Rotor shaft for a flat servo motor in a robot joint. Cables run through the middle of the joint, so the shaft must let them pass.

Along the axis, z = 0 is the motor's flange face and +z points to the gear:
- Ball bearings 25 x 37 x 7 at z = -9 to -2 and -39 to -32.
- Between them a rotor with a 28 mm bore, 22 mm long.
- A lip seal for 25 mm runs up to z = 2.5.
- The gear's hub, bore 25 mm with a flat, is driven between z = 3 and 15.
- Brake disc and encoder magnet, with the same kind of bore, sit between z = -41 and -57.
- A tube of 19.8 mm passes through and turns at a different speed.
- 2.1 Nm continuous, 4 Nm peak, up to 4,800 rpm.
- 200 a year.

The tube inside and the bearings outside leave little room for metal. A 21 mm bore keeps 0.6 mm clear round the tube, and the 25 mm journals then have 2 mm of wall.

That is enough. Beside a flat the wall is 1.3 mm, and 4 Nm there makes about 4 MPa of shear. C45 bar is turned and drilled, and its journals are ground, since they carry both bearings and the seal's lip. Untreated C45 is too soft for that lip: at 4,800 rpm it rubs at 6.3 m/s, which calls for 55 HRC, and it would wear a groove and let the gear's grease through. So the front journal is induction hardened to at least 55 HRC from z = -2 to 3, after the flats are milled and before it is ground. At least 0.5 mm of hard depth is left after grinding; it may go right through the wall, which is so lightly stressed.

The middle is 28 mm in diameter from z = -9 to -32. It carries the rotor, which is glued on, and its two shoulders locate the bearings' inner rings.

Flats 0.7 mm deep drive the gear's hub at one end, and brake disc and magnet at the other. They need no key, for which the wall would be too thin. The front flat begins at z = 3, beyond the seal, so the lip runs on a full round. The shaft is 72.5 mm long.

The model, in OpenSCAD:

```openscad
// Large shaft.

$fn = 96;
eps = 0.01;

BEARING_GRIP = 0.01;

// 6805 bearing
journal = 25;  // bore
bearing_width = 7;

front = 9;
stack = 22;
coil = 5;
floor_thickness = 4;
seat = 28;
hollow = 21;
nose = 15;
brake_length = 13;

POST_HEIGHT = 5;
SHAFT_FLAT = 0.7;
COIL_GAP = 1;
SEAL_NOSE = 2.5;
chamfer = 0.3;

end_wall = bearing_width + 2;
can_length = front + stack + coil + COIL_GAP + floor_thickness;
board_face = -can_length - brake_length - POST_HEIGHT;
shaft_tail = board_face + 1.5;

module shaft_outline() {
    r = (journal + BEARING_GRIP) / 2;
    seat_r = seat / 2;
    seat_front = -end_wall;
    seat_rear = end_wall - can_length;

    polygon([
        [hollow / 2, shaft_tail],
        [r - chamfer, shaft_tail],
        [r, shaft_tail + chamfer],
        [r, seat_rear],
        [seat_r - chamfer, seat_rear],
        [seat_r, seat_rear + chamfer],
        [seat_r, seat_front - chamfer],
        [seat_r - chamfer, seat_front],
        [r, seat_front],
        [r, nose - chamfer],
        [r - chamfer, nose],
        [hollow / 2, nose]
    ]);
}

module flat(d, z0, z1) {
    translate([-d, d / 2 - SHAFT_FLAT, z0])
        cube([2 * d, d, z1 - z0]);
}

difference() {
    rotate_extrude() shaft_outline();  // under the seal's lip, z = -2 to 3, induction hardened to at least 55 HRC, then ground
    flat(journal, SEAL_NOSE + 0.5, nose + eps);
    flat(journal, shaft_tail - eps, -can_length);
}
```
